Two of these rails edge the top shelf of a small trolley, one in front and one behind, so 600 are needed a year. Measure from the middle of the rail.

- Span between two closed post faces at x = ±180 mm, each 20 mm wide, and lie flush with the posts in front and behind.
- Support a 1.5 mm shelf sheet along the whole upper side.
- In front, take the upper edge of a 50 mm wide button plate against the underside at each end, from 130 to 180 mm.
- Survive a 30 kg box set down on the middle of one rail.
- Stand wiping down and scratches without rusting.

I size the rail for the whole box at mid-span, with no help from the posts or sheet: 300 N × 360 mm / 4 = 27 N m. Square 304 tube, 20 × 20 × 1 mm, has a section modulus of about 390 mm³ where a vent pierces its underside, so it sees about 69 MPa and bends about 0.35 mm. That is ample, and the 20 mm width is flush with the posts.

The tube is sawn square to 360 mm and needs no end shaping, since it butts against flat faces. Those faces close both ends once it is welded. A 3 mm vent in the middle of the underside lets hot air out during welding, and it stays out of sight and clear of the button plates.

The part in CadQuery (millimetres):

```python
"""Long top rail."""

import cadquery as cq

RACK_W = 400
TUBE = 20
TUBE_R = 2
TUBE_WALL = 1
VENT_D = 3  # lets the air out of a tube that is welded shut
LONG_L = RACK_W - 2 * TUBE

length = LONG_L
height = TUBE

bore = (
    cq.Workplane("XY")
    .box(length, TUBE - 2 * TUBE_WALL, height - 2 * TUBE_WALL)
    .edges("|X")
    .fillet(TUBE_R - TUBE_WALL)
)
vent = (
    cq.Workplane("XY", origin=(0, 0, -height / 2))
    .circle(VENT_D / 2)
    .extrude(2 * TUBE_WALL)
)

tube = (
    cq.Workplane("XY")
    .box(length, TUBE, height)
    .edges("|X")
    .fillet(TUBE_R)
    .cut(bore)
    .cut(vent)
)

result = tube
```
